- Closes the inner face of a robot's lower leg, over a cable and the back of the wheel drive. It should continue the limb's smooth skin.
- Datum: the flat seat on the leg. x runs from the knee axis to the wheel axle at 300 mm, y rearward; depth is measured away from the seat.
- M3 threads at (32, 25), (74, -12), (134, 9), (198, 9), (198, -9), and four at 47 mm radius round the axle, at 45°.
- The drive's electronics need 7 mm of depth within 39 mm of the axle, and 9.5 mm within 25 mm.
- A 1.5 mm foam gasket seals the foot. A cable seal stands at x = 207; water that gets in above it must run out. Below it the lead's plug ends at x = 238; from there its cores run to the electronics, within 7 mm of the centre line and up to 3.7 mm deep.
- At the knee a 6 mm lead arrives beside the upper leg's cheek, which has 24 mm radius. The cheek is hollow there, and as the knee folds its floor passes over the lead at 9 mm of depth. The upper leg's own lead cover, a 1.5 mm plastic sheet, reaches 30 mm from the knee axis and runs in at the seat, down to 1 mm of depth.
- Takes knocks from rubble and wheel splash. 60 a year.

Rubble and the screws' clamping ask for metal, but the limb itself carries the leg's loads, so 6061-T6 is enough. It is milled from plate, the domed skin first, then the hollow side in jaws cut to its outline.

The cover is 6.5 mm thick along the stem and swells to 13.5 mm over the axle. Two stepped rooms, 7.5 and 10 mm deep, clear the electronics and leave about 2 mm of wall at their corners.

The gasket lies in a bed 1 mm deep, so 1.5 mm of foam is squeezed by a third. The metal lip round it sets that squeeze, however hard the screws are pulled. Above the seal, at x = 190, a slot 6 mm wide and 1.5 mm deep drains to the rear edge.

At the knee a hood covers the lead and curves round the cheek with 0.8 mm to spare. Its side wall is 1.5 mm thick, its face about 0.8 mm at the thinnest. It stays about 0.4 mm short of the cheek's floor, and a recess 1.4 mm deep lets the upper leg's lead cover in. The screw heads are sunk and grip 3.5 mm.

The model, in CadQuery:

```python
"""Left shank cover. The seat lies at z = -15, and depth runs from there toward -z; x and y start at the knee axis."""

import math
import cadquery as cq

LINK = 300  # thigh and shank, axis to axis
SIDES = (1, -1)
CLEAR = {3: 3.4, 4: 4.5, 5: 5.5, 6: 6.6}
HEAD_ROOM = {3: 6.2, 4: 7.6, 5: 9.5}
REAR_R = 47
NOSE_R = 24
THIGH_FRONT = [(257, -3, 12), (222, -14, 60), (40, -29, 0)]
FORK_HALF = 16
LEAD_COVER_PLAY = 0.4
LEVER, LEVER_ANGLE = 30, 164  # from the knee axis to the eye by which the lower leg is moved
EAR_R = 11
BUFFER = (18, 12)
BUFFER_PROUD = 4.5
BUFFER_TOUCH, BUFFER_AT = 135, 4  # the knee's rubber stop meets the thigh at this bend, and so far past the thigh's corner
SHANK_HEAD_R = 17
SHANK_SPLIT = -15
SHANK_CORNER = 6.5
STEM_X, STEM_HALF, STEM_OUT, STEM_IN, STEM_EDGE, COVER_EDGE, CROWN_R = 205, 15, 7, -21.5, 10, 5, 200
LIMB_ROWS = [  # x; front, rear, outer and inner face; radii of the front ridge, the rear ridge and the inner edges; the inner face's crown
    (-10, -32, 53, 24, -23.6, 2, 4, 2, 4000), (40, -25.5, 39.5, 22, -23.4, 2.5, 5, 2.5, 2500), (105, -18.5, 22.5, 14.5, -22.5, 4.5, 7.5, 4, 500),
    (160, -15.5, 16, 9, -21.7, 8, 9.5, COVER_EDGE, 220), *[(x, -STEM_HALF, STEM_HALF, STEM_OUT, STEM_IN, STEM_EDGE, STEM_EDGE, COVER_EDGE, CROWN_R) for x in (198, STEM_X)],
]  # fmt: skip
HUB_R, HUB_FLARE, HUB_CROWN, HUB_BLEND = 53, 75, -28.5, 120  # the limb widens and swells into the wheel drive's dome
SHOULDER_R, SHOULDER_ENDS, SHOULDER_EDGE = NOSE_R + 0.8, (21, 62), 2  # the shoulders follow the fork's cheeks from one end of the bend to the other
KNEE_HOOD_R = 29.5
KNEE_HOOD_FROM = 296
KNEE_HOOD_WALL = 1.5
KNEE_HOOD_DEPTH = 7.2
KNEE_HOOD_ROOM = [(0, -35), (25, -35), (40, -20), (66, -16), (66, 8), (0, 8)]
HEEL_TILT, HEEL_AT = 18, 32  # the back lies level when the robot kneels, on a second buffer
COVER_BAY, COVER_BAY_DEPTH = [(80, -14), (116, -11), (116, 13), (80, 22)], 4.5
DOME_ROOMS = [(39.5, 7.5), (26, 10)]
FOOT_DRAIN = (190, 6, 1.5)
FOOT_GASKET_X = 203
FOOT_GASKET_GAP = 1
FOOT_GASKET_LIP = 1.5
FOOT_CORES = (239, 14, 4.5)
FOOT_RING_SCREWS = [(LINK + t * REAR_R * math.sqrt(0.5), s * REAR_R * math.sqrt(0.5)) for t in SIDES for s in SIDES]
SHANK_SCREWS, SHANK_SCREW_GRIP = [(32, 25), (74, -12), (134, 9), (198, 9), (198, -9), *FOOT_RING_SCREWS], 3.5
CUTTER_R = 3


def cos(degrees):
    return math.cos(math.radians(degrees))


def sin(degrees):
    return math.sin(math.radians(degrees))


def polar(radius, degrees):
    return radius * cos(degrees), radius * sin(degrees)


def turned(degrees, x=0, y=0):
    """A place in the plan, turned about z."""
    return cq.Location((x, y, 0), (0, 0, 1), degrees)


def along(place, distance, aside=0):
    return (place * cq.Location((distance, aside, 0))).toTuple()[0][:2]


STOP_FACE = turned(math.degrees(math.atan2(*(THIGH_FRONT[0][k] - THIGH_FRONT[1][k] for k in (1, 0)))), *THIGH_FRONT[0][:2])
BUFFER_FACE = turned(BUFFER_TOUCH) * turned(0, -LINK) * STOP_FACE * turned(180, BUFFER_AT, -BUFFER_PROUD)
HEEL_FACE = turned(HEEL_TILT) * turned(0, HEEL_AT, LEVER * sin(LEVER_ANGLE - HEEL_TILT) + EAR_R)
SPLIT_PLANE = cq.Plane.named("XY", (0, 0, SHANK_SPLIT))
COVER_DEPTH = SHANK_SPLIT - HUB_CROWN + 1


def rounded(plate, radius, spots):
    """The plate with that radius at the upright edges nearest to the spots."""
    uprights = plate.edges("|Z").vals()
    edges = [min(uprights, key=lambda e: math.dist(spot, e.Center().toTuple()[:2])) for spot in spots]
    return plate.newObject(edges).fillet(radius)


def limb_section(plane, front, rear, outer, inner, front_ridge, rear_ridge, edge, crown):
    drop = lambda y: inner + crown - math.sqrt(crown**2 - y**2)
    wire = (
        cq.Workplane("XY")
        .moveTo(front, drop(front))
        .lineTo(front, outer)
        .lineTo(rear, outer)
        .lineTo(rear, drop(rear))
        .threePointArc((0, inner), (front, drop(front)))
        .close()
        .val()
    )
    for x, y, radius in [(front, outer, front_ridge), (rear, outer, rear_ridge), (front, inner, edge), (rear, inner, edge)]:
        if radius:
            corner = min(wire.Vertices(), key=lambda v: math.dist((x, y), (v.X, v.Y)))
            wire = wire.fillet2D(radius, [corner])
    return wire.moved(cq.Location(plane))


def foot_outline(start, z):
    """Stem and hub with the flares between them; the stem begins at that x."""
    side, reach = STEM_HALF + HUB_FLARE, HUB_R + HUB_FLARE
    back = math.sqrt(reach**2 - side**2)
    x, y = LINK - back * HUB_R / reach, side * HUB_R / reach
    return (
        cq.Workplane("XY", origin=(0, 0, z))
        .moveTo(start, -STEM_HALF)
        .lineTo(LINK - back, -STEM_HALF)
        .tangentArcPoint((x, -y), relative=False)
        .threePointArc((LINK + HUB_R, 0), (x, y))
        .tangentArcPoint((LINK - back, STEM_HALF), relative=False)
        .lineTo(start, STEM_HALF)
        .close()
    )


def hub_dome():
    """What lies under the cover's crown: it runs along the stem, rises in a hollow arc and closes as a sphere about the axle."""
    lean = math.degrees(math.acos(1 - (STEM_IN - HUB_CROWN) / (CROWN_R + HUB_BLEND)))
    foot, reach = LINK - (CROWN_R + HUB_BLEND) * sin(lean), HUB_R + 2

    def blank(x, z=0):
        plane = cq.Plane.named("YZ", (x, 0, z))
        return cq.Workplane(plane).add(limb_section(plane, -reach, reach, STEM_OUT + 10, STEM_IN, 0, 0, 0, CROWN_R)).toPending()

    stem = blank(STEM_X).extrude(foot - STEM_X)
    hollow = blank(foot).revolve(lean, (0, STEM_IN - HUB_BLEND), (1, STEM_IN - HUB_BLEND))
    middle = HUB_CROWN + CROWN_R
    ball = (
        blank(LINK, HUB_CROWN - STEM_IN)
        .revolve(3 * lean, (0, STEM_IN + CROWN_R), (-1, STEM_IN + CROWN_R))
        .rotate((LINK, 0, middle), (LINK, 1, middle), lean)
    )
    return stem.union(hollow).union(ball)


def limb():
    """The skin of shank and cover together, from above the knee to the hub."""
    foot = foot_outline(STEM_X, STEM_OUT).extrude(HUB_CROWN - 1 - STEM_OUT).intersect(hub_dome())
    # the lower rim, without the edges that run across the stem
    foot = (
        foot.edges()
        .filter(lambda e: e.Center().z < SHANK_SPLIT and (abs(e.Center().y) > 1 or e.Center().x > LINK))
        .fillet(COVER_EDGE)
    )
    return foot.union(cq.Solid.makeLoft([limb_section(cq.Plane.named("YZ", (x, 0, 0)), *row) for x, *row in LIMB_ROWS]))


def knee_outline():
    """Head, back, buffer's seat and hood, and all that lies below them."""
    hood_from = KNEE_HOOD_FROM - 15
    far = [(LINK + 2 * HUB_R, s * 2 * HUB_R) for s in SIDES]
    back = [along(HEEL_FACE, -HUB_R), along(HEEL_FACE, HUB_R), *far, along(BUFFER_FACE, HUB_R), along(BUFFER_FACE, -LEVER)]
    hood = (
        cq.Workplane(SPLIT_PLANE)
        .moveTo(0, 0)
        .lineTo(*polar(KNEE_HOOD_R, hood_from))
        .threePointArc(polar(KNEE_HOOD_R, (hood_from + 360) / 2), (KNEE_HOOD_R, 0))
        .close()
        .extrude(-COVER_DEPTH)
    )
    plan = (
        cq.Workplane(SPLIT_PLANE)
        .polyline(back)
        .close()
        .extrude(-COVER_DEPTH)
        .union(cq.Workplane(SPLIT_PLANE).circle(SHANK_HEAD_R).extrude(-COVER_DEPTH))
        .union(hood)
    )
    return rounded(plan, SHANK_CORNER, [along(BUFFER_FACE, -BUFFER[0] / 2), polar(SHANK_HEAD_R, hood_from)])


def cheek_sweep():
    """What the inner cheek of the fork passes over."""
    end = SHOULDER_ENDS[1]
    return (
        cq.Workplane(SPLIT_PLANE)
        .moveTo(*polar(SHOULDER_R, end))
        .threePointArc(polar(SHOULDER_R, (end + KNEE_HOOD_FROM - 360) / 2), polar(SHOULDER_R, KNEE_HOOD_FROM))
        .lineTo(*polar(2 * HUB_R, KNEE_HOOD_FROM))
        .lineTo(-2 * HUB_R, -2 * HUB_R)
        .lineTo(*along(turned(end), SHOULDER_R, 2 * HUB_R))
        .close()
        .extrude(-COVER_DEPTH)
    )


def shoulder():
    """What stands beside the tongue, with its corners rounded."""
    corners = [(-1, 29), polar(SHOULDER_R, KNEE_HOOD_FROM), polar(KNEE_HOOD_R, KNEE_HOOD_FROM)]
    return rounded(knee_outline().cut(cheek_sweep()), SHOULDER_EDGE, corners)


def hood_room():
    """The room under the hood, as a cutter leaves it."""
    room = (
        knee_outline()
        .faces(">Z")
        .wires()
        .toPending()
        .offset2D(-KNEE_HOOD_WALL)
        .extrude(-KNEE_HOOD_DEPTH, combine=False)
        .intersect(cq.Workplane(SPLIT_PLANE).polyline(KNEE_HOOD_ROOM).close().extrude(-KNEE_HOOD_DEPTH))
    )
    return rounded(room, CUTTER_R, [(0, 8), (0, -16), (7, -27), (36, -24), (66, -16), (66, 8)])


def cores_way():
    """From the plug to the room round the driver board."""
    start, width, depth = FOOT_CORES
    return cq.Workplane(SPLIT_PLANE).center((start + LINK) / 2, 0).rect(LINK - start, width).extrude(-depth).edges("|Z").fillet(3)


def gasket_bed():
    """The cutter's path within the lip and round the screws, widened by the cutter's radius."""
    screws = cq.Workplane(SPLIT_PLANE).pushPoints(FOOT_RING_SCREWS).circle(HEAD_ROOM[3] / 2 + CUTTER_R).extrude(-FOOT_GASKET_GAP)
    return (
        foot_outline(FOOT_GASKET_X - FOOT_GASKET_LIP, SHANK_SPLIT)
        .offset2D(-FOOT_GASKET_LIP - CUTTER_R)
        .extrude(-FOOT_GASKET_GAP)
        .cut(screws)
        .faces(">Z")
        .wires()
        .toPending()
        .offset2D(CUTTER_R)
        .extrude(-FOOT_GASKET_GAP, combine=False)
    )


def make_left_shank_cover():
    """It shuts the lead's way and the wheel drive's back; its lip sets the gasket's squeeze."""
    cover = limb().intersect(shoulder())

    bay = cq.Workplane(SPLIT_PLANE).polyline(COVER_BAY).close().extrude(-COVER_BAY_DEPTH).edges("|Z").fillet(SHANK_CORNER)
    # the thigh's lead cover runs in here, between shank and cover
    hood_slit = cq.Workplane(SPLIT_PLANE).circle(KNEE_HOOD_R + 1.5).extrude(-(SHANK_SPLIT + FORK_HALF + LEAD_COVER_PLAY))
    for room in (hood_room(), bay, hood_slit, gasket_bed(), cores_way()):
        cover = cover.cut(room)

    for radius, depth in DOME_ROOMS:
        cover = cover.cut(cq.Workplane(SPLIT_PLANE).center(LINK, 0).circle(radius).extrude(-depth))

    x, width, depth = FOOT_DRAIN
    cover = cover.cut(cq.Workplane(SPLIT_PLANE).center(x, STEM_HALF).slot2D(2 * STEM_HALF + width, width, 90).extrude(-depth))

    for d, depth in ((HEAD_ROOM[3], SHANK_SPLIT - SHANK_SCREW_GRIP - HUB_CROWN), (CLEAR[3], SHANK_SPLIT - HUB_CROWN)):
        cover = cover.cut(cq.Workplane("XY", origin=(0, 0, HUB_CROWN)).pushPoints(SHANK_SCREWS).circle(d / 2).extrude(depth))
    return cover


result = make_left_shank_cover()
```
